This part carries one finger of a soft gripper, and its air, from a hub. Hands lock and release it.

- Datum: centre of the hub's seat, whose axis leans 60° from vertical. The finger's face lies 13.5 mm further out and 23.3 mm lower, axis vertical. Both faces: D, 22 × 21 mm, flat side inward.
- Hub socket: 11 mm mouth, 5.5 deep; 9.4 bore to 10.5. Slots 7.3 and 5.3 wide, to radius 8, lead through 60° to ledges 2.5 mm in. A 4 mm ball stands 1.2 proud at radius 9.5.
- Finger plug: neck 10.9, nose 9.3 with O-ring, 10 long; opposite lugs 6.5 and 4.5 wide, 2.47 to 5 mm in, radius 7.6; catch dimple at radius 9.5.
- Locked, both have the wide lug at 155° and the catch at 227°, anticlockwise from the round side, seen from the hub. Seen from there, both plugs also turn anticlockwise to lock.
- Finger's catch: a spring plunger pressed into this part, smooth case 5 × 6 mm, its 4 mm ball 1.2 proud.
- Tilt 0.65 Nm, twist 0.23 Nm.
- Air: -0.5 to 1.2 bar.
- 600 a year; small tooling budget.

A curved air channel with an undercut socket at one end would need a costly mould. Sintered PA12 makes both directly, and milling then finishes the two joints.

The body keeps the D outline from face to face, so both seams run flush. It fans round a tight inner crease and is 0.9 mm fuller at the outer shoulder. A 4 mm channel follows the bend and is wide enough to blow the powder out.

The upper end is a plug with a 10.9 mm neck and two unequal lugs, which enter the hub one way only. The lugs are 0.03 mm tight on their ledges, so the faces seat. A groove of 6.2 mm takes a 6 × 2 O-ring, squeezed 20% in the bore.

The hub's ball drops into a steep 60° cone, because the hand has the elbow's length as a lever. The lower end has the matching socket, with a hole for its own sprung ball.

CAD program (CadQuery, mm):

```python
"""Elbow."""

import math
import cadquery as cq

LEAD_IN, SINTER_PLAY = 0.4, 0.3
CHANNEL_D = 4
CHANNEL_BEND_R = 4
D_WIDTH, D_DEPTH, D_CORNER = 22, 21, 1.2
CREASE_R = 0.5
BEND, UPPER_LEG, LOWER_LEG, SHOULDER = 60, 9.5, 9.5, 0.9
MOUTH_D, BORE_D, BAYONET_PLAY, NOSE_H, SOCKET_DEPTH, ENTRY = 11, 9.4, 0.1, 10, 10.5, 0.6
LUGS = ((155, 6.5), (335, 4.5))  # place and width; being unequal, they enter one way round only
LUG_R, LUG_TOP, LUG_PLAY, LEDGE, TRACK_TOP = 7.6, 5, 0.4, 2.5, 5.5
LUG_GRIP, LUG_RAMP, LUG_RAMP_ANGLE = 0.03, 0.4, 15  # a ramp leads each lug onto its ledge, where it is tight by LUG_GRIP
LOCK_TURN, RUN_OUT, RUN_OUT_D, RUN_OUT_H = 60, 10, 9, 1  # the slot cutter that finishes each ledge runs out under the stop
GLAND_D = 6.2
GLAND_FOOT = 6.3
GLAND_W = 2.7
RING_LEAD, RING_LEAD_ANGLE = 0.5, 30
PLUNGER_L = 6
PLUNGER_HOLE_D = 4.9
BALL_D = 4
BALL_PROUD = 1.2
CATCH_RADIUS, CATCH_ANGLE = 9.5, 227
ELBOW_DIMPLE = 60
D_CENTRE = D_DEPTH / 2
NECK_D, NOSE_D = MOUTH_D - BAYONET_PLAY, BORE_D - BAYONET_PLAY
LUG_FOOT, TRACK_R = LEDGE - LUG_GRIP, LUG_R + LUG_PLAY
RING_LEAD_H = RING_LEAD / math.tan(math.radians(RING_LEAD_ANGLE))
CATCH = cq.Location((0, 0, 0), (0, 0, 1), CATCH_ANGLE) * cq.Location((CATCH_RADIUS, 0, 0))
LOWER_JOINT = cq.Location((D_CENTRE, 0, -LOWER_LEG))  # in the elbow, whose origin is the middle of its crease
UPPER_JOINT = cq.Location((0, 0, 0), (0, 1, 0), -BEND) * cq.Location((D_CENTRE, 0, UPPER_LEG))


def d_section(place, depth=D_DEPTH):
    """The elbow's outline: its flat side on x = 0, its round back toward +x."""
    half, shoulder = D_WIDTH / 2, depth - D_WIDTH / 2
    return (
        cq.Workplane(cq.Plane(place))
        .moveTo(shoulder, half)
        .lineTo(D_CORNER, half)
        .tangentArcPoint((-D_CORNER, -D_CORNER))
        .lineTo(0, D_CORNER - half)
        .tangentArcPoint((D_CORNER, -D_CORNER))
        .lineTo(shoulder, -half)
        .threePointArc((shoulder + half, 0), (shoulder, half))
        .close()
    )


def turned(points):
    """A section of (radius, height) points, turned about the z axis."""
    return cq.Workplane("XZ").polyline(points).close().revolve(360, (0, 0, 0), (0, 1, 0))


def duct(mitre):
    """An air channel from joint to joint, with a round bend at the mitre's height."""
    trim, turn = CHANNEL_BEND_R * math.tan(math.radians(BEND / 2)), math.radians(BEND)
    way = (
        cq.Workplane("XZ", origin=(D_CENTRE, 0, mitre))
        .moveTo(0, -LOWER_LEG - mitre)
        .lineTo(0, -trim)
        .tangentArcPoint((-trim * math.sin(turn), trim * math.cos(turn)), relative=False)
        .polarLine(mitre + UPPER_LEG + SOCKET_DEPTH - trim, 90 + BEND)
        .wire()
    )
    return cq.Workplane("XY", origin=(D_CENTRE, 0, -LOWER_LEG)).circle(CHANNEL_D / 2).sweep(way)


def blind_hole(diameter, depth):
    """A flat-bottomed hole down from z = 0, with a lead-in."""
    r = diameter / 2
    return turned([(0, 0), (r + LEAD_IN, 0), (r, -LEAD_IN), (r, -depth), (0, -depth)])


def lug_form(place, across, around):
    """A lug or its slot: one section drawn out along its radius, trimmed by another that is turned about the axis."""
    return (
        cq.Workplane("YZ")
        .polyline(across)
        .close()
        .extrude(D_CENTRE)
        .intersect(turned(around))
        .rotate((0, 0, 0), (0, 0, 1), place)
    )


def bayonet_plug():
    """A neck that centres it, two lugs with a ramp under their leading side, and a nose with the O-ring's gland."""
    neck, nose, gland, gland_top = NECK_D / 2, NOSE_D / 2, GLAND_D / 2, GLAND_FOOT + GLAND_W
    ramp, eased = LUG_RAMP / math.tan(math.radians(LUG_RAMP_ANGLE)), LUG_TOP - ENTRY
    plug = turned([(0, 0), (neck, 0), (neck, LUG_FOOT), (nose, LUG_FOOT + neck - nose), (nose, GLAND_FOOT), (gland, GLAND_FOOT), (gland, gland_top),
                   (nose, gland_top), (nose, NOSE_H - LEAD_IN), (nose - LEAD_IN, NOSE_H), (0, NOSE_H)])
    for place, width in LUGS:
        half = width / 2
        plug = plug.union(lug_form(
            place,
            [(-half, LUG_FOOT), (half - ramp, LUG_FOOT), (half, LUG_FOOT + LUG_RAMP), (half, eased), (half - ENTRY, LUG_TOP), (ENTRY - half, LUG_TOP), (-half, eased)],
            [(0, 0), (LUG_R, 0), (LUG_R, eased), (LUG_R - 2 * ENTRY, LUG_TOP + ENTRY), (0, LUG_TOP + ENTRY)],
        ))
    return plug.val()


def bayonet_socket():
    """The room for the plug: its mouth and sealing bore, two entry slots, their tracks up to a stop just past the click, and the plunger's hole."""
    mouth, bore, run_out = MOUTH_D / 2, BORE_D / 2, RUN_OUT_D / 2
    socket = turned([(0, 0), (mouth + ENTRY, 0), (mouth, ENTRY), (mouth, TRACK_TOP), (bore + RING_LEAD, TRACK_TOP), (bore, TRACK_TOP + RING_LEAD_H),
                     (bore, SOCKET_DEPTH), (0, SOCKET_DEPTH)])
    rim = [(0, 0), (TRACK_R + ENTRY, 0), (TRACK_R, ENTRY), (TRACK_R, SOCKET_DEPTH), (0, SOCKET_DEPTH)]
    for place, width in LUGS:
        half, stop = width / 2 + LUG_PLAY, width / 2 + SINTER_PLAY
        entry_slot = lug_form(
            place - LOCK_TURN,
            [(-half - ENTRY, 0), (half + ENTRY, 0), (half, ENTRY), (half, TRACK_TOP), (-half, TRACK_TOP), (-half, ENTRY)],
            rim,
        )
        track = (
            cq.Workplane("XZ")
            .moveTo(0, LEDGE)
            .rect(TRACK_R, TRACK_TOP - LEDGE, centered=False)
            .revolve(LOCK_TURN, (0, 0, 0), (0, 1, 0))
            .rotate((0, 0, 0), (0, 0, 1), place - LOCK_TURN)
        )
        track_end = lug_form(place, [(0, LEDGE), (stop, LEDGE), (stop, TRACK_TOP), (0, TRACK_TOP)], rim)
        cutter = (
            cq.Workplane("XY", origin=(TRACK_R - run_out, 0, LEDGE))
            .moveTo(run_out, 0)
            .threePointArc((0, run_out), (-run_out, 0))
            .close()
            .extrude(RUN_OUT_H)
            .rotate((0, 0, 0), (0, 0, 1), place + RUN_OUT)
        )
        socket = socket.union(entry_slot).union(track).union(track_end).union(cutter)
    upward = cq.Location((0, 0, 0), (1, 0, 0), 180)
    return socket.union(cq.Workplane(obj=blind_hole(PLUNGER_HOLE_D, PLUNGER_L).val().moved(CATCH * upward))).val()


def dimple_depth(cone):
    """How deep a cone of that angle goes, if the plunger's ball just rests in it."""
    return BALL_PROUD - BALL_D / 2 + BALL_D / 2 / math.sin(math.radians(cone / 2))


def dimple(cone):
    depth = dimple_depth(cone)
    return turned([(0, 0), (depth * math.tan(math.radians(cone / 2)), 0), (0, -depth)]).val().moved(CATCH)


slope = math.tan(math.radians(BEND / 2))
pivot = cq.Location((-CREASE_R, 0, -CREASE_R * slope))
fan = [
    d_section(
        pivot * cq.Location((0, 0, 0), (0, 1, 0), -BEND * k / 8) * cq.Location((CREASE_R, 0, 0)),
        depth=D_DEPTH + SHOULDER * math.sin(math.pi * k / 8) ** 2,
    )
    for k in range(9)
]
elbow = (
    cq.Workplane(obj=cq.Solid.makeLoft([section.val() for section in fan]))
    .union(fan[0].extrude(CREASE_R * slope - LOWER_LEG))
    .union(fan[-1].extrude(UPPER_LEG - CREASE_R * slope))
    .union(cq.Workplane(obj=bayonet_plug().moved(UPPER_JOINT)))
    .cut(cq.Workplane(obj=dimple(ELBOW_DIMPLE).moved(UPPER_JOINT)))
    .cut(cq.Workplane(obj=bayonet_socket().moved(LOWER_JOINT)))
    .cut(duct(D_CENTRE * slope))
)

result = elbow
```
